- Spreads a nut's clamping force over the plastic hub of a drone's propeller.
- Shaft: 5 mm, threaded M5, on the common axis.
- Below: the hub's flat top, usable to 8.4 mm radius. Its three sunk arrowheads, 0.3 mm deep, may be covered.
- Above: a flanged nut, 10.6 mm across its flange and 6.2 mm high. Hub top to shaft end is 9 mm, and the nut needs its full thread.
- The joint passes 0.6 N m and spins at up to 22,700 rpm, so the part must run true.
- Outdoors, in dry weather. 12,000 a year.

A small round part that must run true is best turned, drilled and parted from bar in one clamping. I use aluminium 6061-T6, which is light on the rotor, and anodise it black.

The outside is 14.2 mm, which stays 1.3 mm inside the edge of the hub's flat top. With the 5.1 mm bore, the face on the plastic has 138 mm², less the arrowheads. The nut's flange alone would cover 68 mm², so the washer about halves the pressure.

Thickness is 2 mm. That leaves 7 mm of shaft for the 6.2 mm nut. The top face is 11 mm across, just wider than the flange. From there a cone runs down to a 0.8 mm rim, which removes metal that the nut doesn't press on.

The model, in build123d:

```python
"""Propeller washer."""

from build123d import *

WASHER_D, WASHER_TOP_D, WASHER_T = 14.2, 11, 2
HUB_BORE = 5.1


def turned(profile):
    """A half section (radius, z) standing on the XZ plane."""
    with BuildSketch(Plane.XZ, mode=Mode.PRIVATE) as section:
        Polygon(*profile, align=None)
    return section.sketch


WASHER_OUTSIDE = [(WASHER_D / 2, 0), (WASHER_D / 2, 0.8), (WASHER_TOP_D / 2, WASHER_T)]

with BuildPart() as washer:
    revolve(turned([(HUB_BORE / 2, 0), *WASHER_OUTSIDE, (HUB_BORE / 2, WASHER_T)]), Axis.Z)

result = washer.part
```
